An 85 g zoom camera has to be held inside the sealed barrel of a pipe crawler, together with the small circuit board that serves it.

Datum: the barrel's front bulkhead, measured backward, and the lens axis.
- Camera: 32 mm wide. Its underside is 18 mm below the axis, with M2 threads 11 mm each side, at 10 and 30 mm back. Its body ends at 39 mm.
- The lens passes forward through a 36 mm hole in the bulkhead.
- For the support, the bulkhead has two M2.5 threads, 6 mm deep, 10 mm each side of the axis and 26.5 mm below it.
- Board: 34 x 48 mm, upright behind the camera, with two M3 holes on its centre line, 8 mm below and 14 mm above the axis.
- Lamp wires leave the bulkhead through a 4.5 mm hole, 28.7 mm below the axis.
- Barrel's inside: 44 mm wide, 64 mm high, 56 mm deep, 7.5 mm corners.
- Shocks of 50 g.
- Camera, board and support are fitted to the bulkhead as one unit.
- 120 a year.

One strip can do all three jobs: a foot on the bulkhead, a floor under the camera and a wall behind it for the board. I laser-cut it from 2 mm 5052-H32, which bends to a 2 mm inside radius without cracking, and fold it twice, in opposite directions.

It is 32 mm wide, like the camera. The foot points down, away from the lens, and ends 31 mm below the axis, 1 mm short of the barrel's inside. Two M2.5 screws hold it, with an 8 mm notch between them for the lamp wires.

The rear wall stands 3 mm behind the camera. Two 4.2 mm holes take pressed-in M3 standoffs for the board.

At 50 g the camera gives 42 N. A shock along the lens is the worst, as it acts about 28 mm above the foot's screws; with the board that makes 1.3 N m. Screw holes and notch leave 22 mm of width there, so the foot sees about 90 MPa. The sheet's yield is typically some 190 MPa, but only about 160 MPa is guaranteed. A foot of 1.5 mm sheet would see about 160 MPa, so it would have no margin and might stay bent after such a shock.

The model, in build123d:

```python
"""Camera cradle. The lens axis is z, which runs forward, and y is up; the bulkhead's rear face, the brief's datum, lies at z = 10."""

import math
from dataclasses import dataclass
from functools import cache
from build123d import *

SIDES = (-1, 1)
CLEAR = {2: 2.4, 2.5: 2.9, 3: 3.4, 4: 4.5, 5: 5.5, 6: 6.6, 8: 9}  # ISO 273 medium
SINK = 2.24  # ISO 10642 head, in diameters
BAND_IN = 12
BAND_PLUG = 2
CAMERA_W = 32
CAMERA_BELOW = 18
CAMERA_SCREWS = [(s * 11, z) for s in SIDES for z in (-20, 0)]
CRADLE_T = 2  # also the inside radius of both bends; a 1.5 mm foot has no margin at 50 g
CRADLE_REAR = -34
CRADLE_LOW = 31
CRADLE_HIGH = 20
CRADLE_SCREWS = (10, 26.5)
CRADLE_STUDS = (-8, 14)


def top(z):
    return Plane.XY.offset(z)


@dataclass(frozen=True)
class Holes:
    """Like holes in one face. A tapped or reamed hole is drawn at its full diameter for its depth, over a deeper core hole."""
    face: Plane
    at: list
    d: float
    depth: float
    pitch: float = 0
    through: bool = False
    sink: float = 0
    head: tuple = ()  # counterbore: diameter, depth
    flat: bool = False
    ream: bool = False

    @property
    def core(self):
        return round(self.d - 0.2, 1) if self.ream else round(self.d - self.pitch, 1 if self.pitch > 0.5 else 2)

    @property
    def drilled(self):
        return self.depth + (0 if self.through else 1 if self.ream else 2 * self.pitch)


def clearance(face, at, d, depth, sunk=False, **more):
    return Holes(face, at, CLEAR[d], depth, through=True, sink=SINK * d + 0.04 if sunk else 0, **more)


def section(*corners):
    """Half the section of a turned piece: corners (r, z), or (r, z, chamfer)."""
    points = []
    for k, corner in enumerate(corners):
        here = Vector(corner[:2])
        near = [Vector(corners[n % len(corners)][:2]) for n in (k - 1, k + 1)]
        points += [here + (p - here).normalized() * corner[2] for p in near] if len(corner) > 2 else [here]
    with BuildSketch(Plane.XZ) as half:
        Polygon(*[(p.X, p.Y) for p in points], align=None)
    return half.sketch


@cache
def drill_shape(d, depth, core, drilled, pointed, sink, head):
    mouth = [(head[0] / 2, 1), (head[0] / 2, -head[1]), (d / 2, -head[1])] if head else [(sink / 2, 1), (sink / 2, 0), (d / 2, (d - sink) / 2)] if sink else [(d / 2, 1)]
    foot = [(core / 2, -depth), (core / 2, -drilled)] if drilled > depth else []
    with BuildPart() as shape:
        revolve(section((0, 1), *mouth, (d / 2, -depth), *foot, (0, -drilled - 0.3 * core * pointed)), Axis.Z)
    return shape.part


def drill(*sets):
    """Cuts sets of holes out of the piece in hand."""
    for h in sets:
        shape = drill_shape(h.d, h.depth + 0.5 * h.through, h.core, h.drilled, not (h.through or h.flat), h.sink, h.head)
        with Locations(*[h.face * Pos(x, y) for x, y in h.at]):
            add(shape, mode=Mode.SUBTRACT)


CRADLE_FEET = [(s * CRADLE_SCREWS[0], -CRADLE_SCREWS[1]) for s in SIDES]
CRADLE_FRONT, CRADLE_WIRE_D, CRADLE_NOTCH, STANDOFF_D = BAND_IN - BAND_PLUG, 8, (0, 1 - CRADLE_LOW), 4.2
STANDOFF_HOLES = Holes(top(CRADLE_REAR + CRADLE_T), [(0, y) for y in CRADLE_STUDS], STANDOFF_D, CRADLE_T, through=True, ream=True)

t, floor = CRADLE_T, -CAMERA_BELOW
with BuildPart() as cradle:
    with BuildSketch(Plane.YZ) as side:
        Polygon((-CRADLE_LOW, CRADLE_FRONT), (-CRADLE_LOW, CRADLE_FRONT - t), (floor - t, CRADLE_FRONT - t), (floor - t, CRADLE_REAR), (CRADLE_HIGH, CRADLE_REAR),
                (CRADLE_HIGH, CRADLE_REAR + t), (floor, CRADLE_REAR + t), (floor, CRADLE_FRONT), align=None)
        for radius, corners in ((t, ((floor - t, CRADLE_FRONT - t), (floor, CRADLE_REAR + t))), (2 * t, ((floor, CRADLE_FRONT), (floor - t, CRADLE_REAR)))):
            fillet([v for v in side.vertices() if any(math.dist((v.X, v.Y), c) < 0.01 for c in corners)], radius)
    extrude(amount=CAMERA_W / 2, both=True)
    drill(clearance(top(CRADLE_FRONT), CRADLE_FEET, 2.5, t), Holes(top(CRADLE_FRONT), [CRADLE_NOTCH], CRADLE_WIRE_D, t, through=True),
          clearance(Plane.XZ.offset(t - floor), CAMERA_SCREWS, 2, t), STANDOFF_HOLES)

result = cradle.part
```
